Wanted, 500,000 a year: the clear sample holder that lifts out of a centrifugal filter tube. Heights start at the tube ledge's lower edge.
- Ledge: 45 degrees, 12.7 to 14.1 diameter. Bore: 14.1 at 0.7, 15.3 at 64; rim at 65. Filtrate and air must pass the ledge.
- Two ABS-backed membrane panels face each other, skins 1.15 from the axis at height 0, leaning out 3.5 degrees. Plates: 9.6 wide, heights 1.2 to 29, backs 6.3 wide with 45 degree flanks. Drain holes in the backs, 5 to 28.2, stay open. Windows: 8 wide, from a tapered tip at 5 to 28.2.
- Cap seal: bead on a 14 circle, tip at 67.7, inside a 16.1 skirt.
- 5 mL at 4,000 g: 2.4 MPa at the bottom, 375 N downwards.
- 20 to 150 µL stays behind, upright or at 25 to 45 degrees.
- A 200 µL pipette tip reaches the bottom; fingers lift it out; volumes are readable.

The panels have to be held against 2.4 MPa, so I mould the body round them in clear ABS. It fuses with their backing and hooks over the 45 degree flanks and the plates' ends. Flared openings leave the drain holes free.

The chamber's floor is at 1, so solid walls stand 4 mm high below the windows. Upright, that keeps 4 × 2.7 × 9.6, about 100 µL. At 25 degrees with a panel outward, a wedge of ½ × 4 × 1.6 × 9.6 = 31 µL stays.

The foot's chamfer, 12.7 to 13.8, lies on the ledge. Two notches 1.6 wide pass filtrate and air, and the remaining 21 mm² bears 18 MPa.

Above the chamber a round reservoir, 12.1 to 12.8 in bore, brings the total to 5.8 mL. Its wall is 1.07 at the floor; 1.25 MPa there gives 7 MPa of hoop stress. The flange, 15.7 across, ends at 68, squeezes the bead by 0.3 and leaves 1.5 above the rim for a fingernail. Volume marks are sunk outside.

The model, in build123d:

```python
"""Insert body."""

from math import radians, sqrt, tan
from build123d import *

LEDGE_BORE = 12.7
INSERT_L, FLANGE_D, FLANGE_T, FLANGE_R = 68, 15.7, 1.5, 0.3  # the flange stands clear of the rim, as a grip for finger and nail
BARREL_D, SHOULDER_D, SHOULDER_Z, FILTER_D, FOOT_D = 14.9, 14.2, 28, 14, 13.8
BEZEL_DEPTH = 1.2  # the opening round each plate's back flares at 45 degrees, and leads the shoulder into the tube
NOTCH_X, NOTCH_W = 5.7, 1.6  # filtrate and air pass the ledge here
BORE_D, FLOOR_BORE, FLOOR_Z = 12.8, 12.1, 30.1
FLOOR_SLOPE, RAMP_SLOPE = 5, 60  # the floor falls to the chamber from its sides and its ends
CHAMBER_W, CHAMBER_R, POCKET_W, POCKET_R, POCKET_Z, POCKET_BLEND = 10.2, 1, 9.6, 0.7, 1, 0.5
SEAT_X, LEAN = 1.15, 3.5  # each membrane lies flush in the chamber's wall: its place at the foot, and its lean
WINDOW_W, WINDOW_TOP, WINDOW_R = 8, 28.2, 1  # 2 x 1.75 cm2
SILL_Z, SILL_R = 5, 1.5  # the window tapers to a round tip, the dead stop: 0.1 mL upright, 0.03 or more at 25 degrees
MEMBRANE_T, SEAL_W, BEVEL, COVER = 0.25, 0.6, 45, 0.95  # the membrane's border lies on a bevel, under the body's resin
PLATE_W, PLATE_Z, PLATE_L, PLATE_R, PLATE_DRAFT = 9.6, 1.2, 27.8, 1, 1
PLATE_T, PLATE_WEDGE = 3.5, 2  # thickest at the foot, where the pressure is highest
BACK_W, BACK_Z, BACK_L = 6.3, 3, 25.5  # the open, fluted back; the body grips the 45 degree flanks beside it
TICK_W, TICK_DEPTH = 0.4, 0.15
INSERT_MARKS = {0.1: 5, 0.2: 8.3, 0.3: 11.3, 0.5: 16.5, 1: 26.7, 2: 37.1, 3: 45.5, 4: 53.7}
INSERT_ARC, INSERT_GAP, FINE_ARC = 41, 14, 20
UNDER_FLANGE = INSERT_L - FLANGE_T
APEX_Z = SILL_Z - SILL_R * (sqrt(2) - 1)  # where the window's tapered sides would meet
BACK = Pos(0, 0, PLATE_T) * Rot(-PLATE_WEDGE, 0, 0)


def slope(angle):
    return tan(radians(angle))


def taper_r(z, z0, d0, z1, d1):
    """Radius at height z of a taper from diameter d0 at z0 to d1 at z1."""
    return (d0 + (d1 - d0) * (z - z0) / (z1 - z0)) / 2


def corner(sketch, x, y):
    return sketch.vertices().sort_by_distance((x, y, 0))[0]


def tick(radius, z, start, end):
    """The groove of one mark, between two angles from -Y."""
    with BuildPart() as groove:
        with BuildSketch(Plane.XZ.rotated((0, 0, start - 90))):
            with Locations((radius, z)):
                Rectangle(2 * TICK_DEPTH, TICK_W)
        revolve(axis=Axis.Z, revolution_arc=end - start)
    return groove.part


def seat(side):
    """A membrane's seat on the insert body: origin at the foot, y up along it, z outward."""
    return Rot(0, 0, 90 * side) * Pos(0, -SEAT_X, 0) * Rot(90 + LEAN, 0, 0)


def window(grow=0):
    """The outline of a membrane's open field, grown all round."""
    half, apex, top = WINDOW_W / 2 + grow, APEX_Z - grow * sqrt(2), WINDOW_TOP + grow
    with BuildSketch() as outline:
        Polygon((0, apex), (half, apex + half), (half, top), (-half, top), (-half, apex + half), align=None)
        fillet(corner(outline, 0, apex), SILL_R + grow)
        fillet([corner(outline, x, y) for x in (-half, half) for y in (apex + half, top)], WINDOW_R + grow)
    return outline.sketch


def pad(face_z):
    """The window raised on bevelled sides, from the plate's front to face_z."""
    with BuildPart() as raised:
        with BuildSketch(Plane.XY.offset(COVER)):
            add(window((COVER - face_z) / slope(BEVEL)))
        extrude(amount=face_z - COVER, taper=90 - BEVEL)
    return raised.part


def make_membrane():
    """Drawn as sealed: the heated die lays the border of the flat sheet back on the plate's bevel."""
    field, bed, outline = pad(0), pad(MEMBRANE_T), window(SEAL_W)
    with BuildPart() as membrane:
        extrude(outline, amount=COVER)
        add(field, mode=Mode.INTERSECT)
        add(bed, mode=Mode.SUBTRACT)
    return membrane.part


def plate_blank():
    """A support plate without its grooves, holes and flutes."""
    bed = pad(MEMBRANE_T)
    with BuildPart() as blank:
        with BuildSketch(Plane.XY.offset(COVER)):
            with Locations((0, PLATE_Z + PLATE_L / 2)):
                RectangleRounded(PLATE_W, PLATE_L, PLATE_R)
        extrude(amount=PLATE_T, taper=PLATE_DRAFT)
        with BuildSketch(Plane(BACK * Rot(90, 0, 0))):  # the back and its flanks
            Trapezoid(BACK_W + 2 * PLATE_T, PLATE_T, 45, align=(Align.CENTER, Align.MAX))
        extrude(amount=-INSERT_L, mode=Mode.INTERSECT)
        add(bed)
    return blank.part


def panel_rooms():
    """What the plates and their membranes take up in the insert body."""
    pieces = plate_blank(), make_membrane()
    return [seat(side) * piece for side in (-1, 1) for piece in pieces]


def sample_room():
    """The reservoir with its sloping floor, and below it the chamber that ends in the pocket."""
    half_x = lambda z: SEAT_X + z * slope(LEAN)
    with BuildPart() as room:
        with BuildSketch(Plane.XZ):
            Polygon((0, FLOOR_Z), (FLOOR_BORE / 2, FLOOR_Z), (BORE_D / 2, INSERT_L), (0, INSERT_L), align=None)
        revolve(axis=Axis.Z)
        for plane, edge, angle in ((Plane.XZ, half_x(FLOOR_Z), FLOOR_SLOPE), (Plane.YZ, CHAMBER_W / 2, RAMP_SLOPE)):
            with BuildSketch(plane):
                Polygon((0, FLOOR_Z), (edge, FLOOR_Z), (BORE_D, FLOOR_Z + (BORE_D - edge) * slope(angle)),
                        (BORE_D, INSERT_L), (0, INSERT_L), align=None)
                mirror(about=Plane.YZ)
            extrude(amount=BORE_D, both=True, mode=Mode.INTERSECT)
        for z, width, radius in ((POCKET_Z, POCKET_W, POCKET_R), (FLOOR_Z, CHAMBER_W, CHAMBER_R)):
            with BuildSketch(Plane.XY.offset(z)):
                RectangleRounded(2 * half_x(z), width, radius)
        loft(ruled=True)
        fillet(room.edges().group_by(Axis.Z)[0], POCKET_BLEND)
    return room.part


def insert_shape():
    """The insert body as its mould forms it, before the plates and membranes take their room."""
    chamfer_h, cuts = (FOOT_D - LEDGE_BORE) / 2, [sample_room()]
    for ml, z in INSERT_MARKS.items():
        radius = taper_r(z, 0, FOOT_D, SHOULDER_Z, FILTER_D) if z < SHOULDER_Z else taper_r(z, SHOULDER_Z, SHOULDER_D, UNDER_FLANGE, BARREL_D)
        arcs = [(-FINE_ARC, FINE_ARC)] if ml < 1 else [(INSERT_GAP, INSERT_ARC)]
        if ml in (1, 2):
            arcs.append((-INSERT_ARC, -INSERT_GAP))
        cuts += [tick(radius, z, *arc) for arc in arcs]
    with BuildPart() as body:
        with BuildSketch(Plane.XZ) as half:  # foot, filter section, reservoir and flange
            Polygon((0, 0), (LEDGE_BORE / 2, 0), (FOOT_D / 2, chamfer_h), (FILTER_D / 2, SHOULDER_Z), (SHOULDER_D / 2, SHOULDER_Z),
                    (BARREL_D / 2, UNDER_FLANGE), (FLANGE_D / 2, UNDER_FLANGE), (FLANGE_D / 2, INSERT_L), (0, INSERT_L), align=None)
            fillet([corner(half, BARREL_D / 2, UNDER_FLANGE), corner(half, FLANGE_D / 2, INSERT_L)], FLANGE_R)
        revolve(axis=Axis.Z)
        with BuildSketch(*[Plane(seat(side) * BACK * Pos(0, BACK_Z + BACK_L / 2, -BEZEL_DEPTH)) for side in (-1, 1)]):  # the bezels
            Rectangle(BACK_W, BACK_L - 2 * BEZEL_DEPTH)
        extrude(amount=PLATE_T, taper=-45, mode=Mode.SUBTRACT)
        with BuildSketch():  # the notches
            with GridLocations(2 * NOTCH_X + NOTCH_W, 0, 2, 1):
                Rectangle(NOTCH_W, NOTCH_W)
        extrude(amount=BACK_Z, mode=Mode.SUBTRACT)
        add(cuts, mode=Mode.SUBTRACT)
    return body.part


shape, panels = insert_shape(), panel_rooms()
with BuildPart() as body:
    add(shape)
    add(panels, mode=Mode.SUBTRACT)

result = body.part
```
